The cabinet switchgear of a battery vehicle is wired on this plate at the bench, and the plate then goes into a steel cabinet through a mouth 350 mm high and 630 wide, against the back wall, where M5 threads wait at ±282 mm across and ±150 up. From the plate's centre, right and up positive as seen from the front, two motor controllers with 200 by 160 mm feet sit at (90, ±85) with M5 screws at ±90 and ±72, a contactor at (−70, −115) with M5 at ±50 across, a fuse box at (−190, −80) with M5 at ±38, a converter at (−190, 15) with M5 at ±60, a 190 by 110 mm relay board at (−170, 108) with six M3 screws, and a small resistor at (−95, −35) with two. The controllers shed their heat through their feet, and 20 plates are needed a year.

The controllers can't cool themselves, so the plate has to spread their heat to the cabinet's back. Aluminium 6061 conducts it about three times better than steel. It stays bare, because paint would insulate the contact faces.

At 590 by 340 mm the plate holds all the gear and still passes the 350 mm mouth with 5 mm to spare above and below. The corners have a 6 mm radius.

A thickness of 6.35 mm gives M5 screws nearly eight turns of thread, so every device is fixed from the front without nuts. That matters because the back lies flat against the wall. Fourteen M5 and eight M3 threads take the gear, and four 5.5 mm holes at ±282 and ±150 take the screws that hold the plate itself. The outline is laser cut, and the holes are drilled and tapped.

The part in build123d (millimetres):

```python
"""Mounting plate."""

from collections import namedtuple
from functools import cache
from build123d import *

T6 = 6.35
SIDES = (1, -1)  # right, left; or upper, lower, as seen from the front
COARSE = {3: 0.5, 4: 0.7, 5: 0.8, 6: 1, 8: 1.25, 10: 1.5, 12: 1.75, 16: 2, 20: 2.5, 24: 3}
PLATE_W = 590
PLATE_H = 340
PLATE_SCREWS = [(u * 282, v * 150) for u in SIDES for v in SIDES]
CONTROL_U = 90
CONTROL_V = 85
CONTROL_SCREWS = [(u * 90, v * 72) for u in SIDES for v in SIDES]
CONTACTOR_U = -70
BUS_V = -115
CONTACTOR_EARS = 50
FUSE_U = -190
FUSE_EARS = 38
CONVERTER_AT, CONVERTER_EARS = (-190, 15), 60
RESISTOR_AT = (-95, -35)
RESISTOR_EARS = [(-19.85, -10.7), (19.85, 10.7)]
BOARD_AT = (-170, 108)
BOARD_L = 190
BOARD_W = 110
BOARD_SCREWS = [(u * (BOARD_L / 2 - 5), v * (BOARD_W / 2 - 5)) for u in (-1, 0, 1) for v in SIDES]
Holes = namedtuple("Holes", "plane spots d depth tap pitch sink ream", defaults=(0, 0, 0, False))  # drilled against the plane's normal; tap: the thread's depth
LOW, CUT = (Align.CENTER, Align.CENTER, Align.MIN), Mode.SUBTRACT


def round_bar(d, z0, z1, mode=Mode.ADD):
    with Locations((0, 0, z0)):
        Cylinder(d / 2, z1 - z0, align=LOW, mode=mode)


def top(z):
    return Plane.XY.offset(z)


def tapped(spots, d, t, pitch=0):
    """Threads right through a plate of thickness t."""
    return Holes(top(t), spots, d, t + 4 * (pitch or COARSE[d]), t + 2 * (pitch or COARSE[d]), pitch)


def core_size(h):
    return round(h.d - (h.pitch or COARSE[h.d]), 1) if h.tap else h.d


def drill(*sets):
    """Drills, taps and countersinks the piece that is being built."""
    for h in sets:
        core = core_size(h)
        with Locations(*[h.plane.location * Pos(*spot) for spot in h.spots]):
            round_bar(core, -h.depth, 0, CUT)
            with Locations((0, 0, -h.depth - 0.3 * core)):
                Cone(0, core / 2, 0.3 * core, align=LOW, mode=CUT)
            if h.tap:
                round_bar(h.d, -h.tap, 0, CUT)
            if h.sink:
                with Locations((0, 0, -h.sink / 2)):
                    Cone(0, h.sink / 2, h.sink / 2, align=LOW, mode=CUT)


def shifted(at, spots):
    return [(at[0] + u, at[1] + v) for u, v in spots]


def ears(at, reach):
    return shifted(at, [(reach, 0), (-reach, 0)])


GEAR_SCREWS = [*(p for s in SIDES for p in shifted((CONTROL_U, s * CONTROL_V), CONTROL_SCREWS)), *ears((CONTACTOR_U, BUS_V), CONTACTOR_EARS),
               *ears((FUSE_U, BUS_V + 35), FUSE_EARS), *ears(CONVERTER_AT, CONVERTER_EARS)]
MOUNTING_PLATE_HOLES = [tapped(GEAR_SCREWS, 5, T6), tapped(shifted(BOARD_AT, BOARD_SCREWS) + shifted(RESISTOR_AT, RESISTOR_EARS), 3, T6), Holes(top(T6), PLATE_SCREWS, 5.5, T6 + 2)]


@cache
def make_mounting_plate():
    with BuildPart() as plate:  # also spreads the controllers' heat
        with BuildSketch():
            RectangleRounded(PLATE_W, PLATE_H, 6)
        extrude(amount=T6)
        drill(*MOUNTING_PLATE_HOLES)
    return plate.part


result = make_mounting_plate()
```
